A driverless truck stops when a touch-sensitive edge round its front is pressed. The edge sits on a steel rail, and something must carry that rail off the body. Positions are from the middle of the body's front, rearward positive.

- Body: front arc of radius 1,200 mm, corners of radius 54, sides at ±356, stepping to ±362 from 95 rearward, where the side walls start. From ±290 on the arc, round each corner to the side wall, the body is open up to 106 above the floor, for the safety scanners' view.
- Rail: 38 wide, underside 41 above the floor. Its centreline runs 88 ahead of the body, turns corners of radius 78 that reach ±443, and then closes on the body at 15°, ending 315 rearward.
- Rail and edge weigh about 10 kg.
- Two straps that lead static to the floor hang from M8 screws at ±95, 30 ahead of the body.
- Keep 30 mm off the floor.
- Quantity: 300 a year, indoor use.

The gap between body and rail is a flat, curved band, so I cut it in one piece from 6 mm S235 sheet by laser and weld it to both. Its inner edge copies the body's arc, corners and sides. At each open corner about 98 mm of that edge has nothing to be welded to: the plate is welded to the arc and to the side wall, and bridges the gap between them. Its outer edge follows the rail's centreline, so the rail rests on 19 mm of plate and there is a corner for the weld underneath.

With 6 mm under the rail, the underside lies 35 mm above the floor, 5 more than asked. The load is the weight of rail and edge, spread round the whole front, and the push when the edge strikes something. That push runs parallel to the plate, in which direction it is stiffest, but the middle of the edge lies 14 mm above the middle of the plate, so the push bends the plate too. 1,000 N on 100 mm of the band makes 14 N m, which is 23 MPa in 6 mm of a steel that yields at 235.

The band is 88 wide at the middle of the front and narrows along the sides, because the rail closes on the body there. I end it 260 mm behind the body's front, where it is down to 11 mm. The two strap holes are tapped M8 straight into the plate, which gives nearly five turns of thread.

CAD program (build123d, mm):

```python
"""Bumper plate. y runs rearward, with the middle of the body's front at y = -445; z = 0 is the plate's underside, 35 above the floor."""

import math
from build123d import *

SIDES = (1, -1)
UP = (0, 0, 1)
RIGHT = (1, 0, 0)
REAR = (0, 1, 0)
WALL_X = 356
WALL_T = 6
WALL_FRONT = -350
NOSE_Y, NOSE_R, NOSE_ANGLE = -445, 1200, 14.5  # the arc of the body's front
SKIRT_R = 54
SKIRT_END = -315
BUMPER_Y, BUMPER_X, BUMPER_R, BUMPER_TAPER, BUMPER_END = -575, 485, 120, 15, -95
BUMPER_T = 6
RAIL_W = 38
EDGE_W = 23
STRAP_X = 95
STRAP_Y = -475
LOW = (Align.CENTER, Align.CENTER, Align.MIN)


def at(point, axis=UP, x=None):
    """The place whose z runs along axis."""
    return Plane(origin=point, x_dir=x or (REAR if abs(axis[0]) > 0.9 else RIGHT), z_dir=axis).location


def polar(radius, angle, centre=(0, 0)):
    return (centre[0] + radius * math.cos(math.radians(angle)), centre[1] + radius * math.sin(math.radians(angle)))


def both_sides(half):
    """A whole outline from its right half."""
    return [*half, *((-x, y) for x, y in reversed(half))]


def outline(points, mode=Mode.ADD):
    """A polygon in the open sketch, whichever way round its points run."""
    area = sum(a[0] * b[1] - b[0] * a[1] for a, b in zip(points, [*points[1:], points[0]]))
    Polygon(*(points if area > 0 else points[::-1]), align=None, mode=mode)


def bosses(points, axis, d, length, mode=Mode.ADD):
    with Locations(*[at(p, axis) for p in points]):
        Cylinder(d / 2, length, align=LOW, mode=mode)


def holes(points, axis, d, depth):
    bosses(points, axis, d, depth, Mode.SUBTRACT)


def skirt_plan(inset, end=SKIRT_END):
    """The body's outline at the skirt: the nose's arc, a short flat, a rolled corner and the side."""
    angle = math.radians(NOSE_ANGLE)
    flat = (WALL_X - SKIRT_R - (NOSE_R - SKIRT_R) * math.sin(angle)) / math.cos(angle)
    arc_end = polar(NOSE_R - inset, NOSE_ANGLE - 90, (0, NOSE_Y + NOSE_R))
    flat_end = polar(flat, NOSE_ANGLE, arc_end)
    centre = polar(SKIRT_R - inset, NOSE_ANGLE + 90, flat_end)
    with BuildSketch() as plan:
        with BuildLine():
            ThreePointArc((-arc_end[0], arc_end[1]), (0, NOSE_Y + inset), arc_end)
            for s in SIDES:
                Line((s * arc_end[0], arc_end[1]), (s * flat_end[0], flat_end[1]))
                ThreePointArc(*[(s * x, y) for x, y in (flat_end, polar(SKIRT_R - inset, -40, centre), polar(SKIRT_R - inset, 0, centre))])
                Line((s * (WALL_X - inset), centre[1]), (s * (WALL_X - inset), end))
            Line((WALL_X - inset, end), (inset - WALL_X, end))
        make_face()
    return plan.sketch


def body_plan():
    """The body's skirt and side walls, as the plate meets them."""
    with BuildSketch() as plan:
        add(skirt_plan(0, 0))
        outline(both_sides([(WALL_X + WALL_T, WALL_FRONT), (WALL_X + WALL_T, 0)]))
    return plan.sketch


def bumper_plan(inset):
    radius = BUMPER_R - inset
    corner = BUMPER_X - BUMPER_R + radius * math.tan(math.radians(45 + BUMPER_TAPER / 2))
    front = BUMPER_Y + inset
    with BuildSketch() as plan:
        outline(both_sides([(corner, front), (corner - (BUMPER_END - front) * math.tan(math.radians(BUMPER_TAPER)), BUMPER_END)]))
        fillet(plan.vertices().group_by(Axis.Y)[0], radius)
    return plan.sketch


with BuildPart() as plate:
    with BuildSketch():
        add(bumper_plan(EDGE_W + RAIL_W / 2))
        add(body_plan(), mode=Mode.SUBTRACT)
        outline(both_sides([(BUMPER_X, BUMPER_END - 90), (BUMPER_X, 0)]), Mode.SUBTRACT)
    extrude(amount=BUMPER_T)
    holes([(s * STRAP_X, STRAP_Y, 0) for s in SIDES], UP, 8, BUMPER_T)

result = plate.part
```
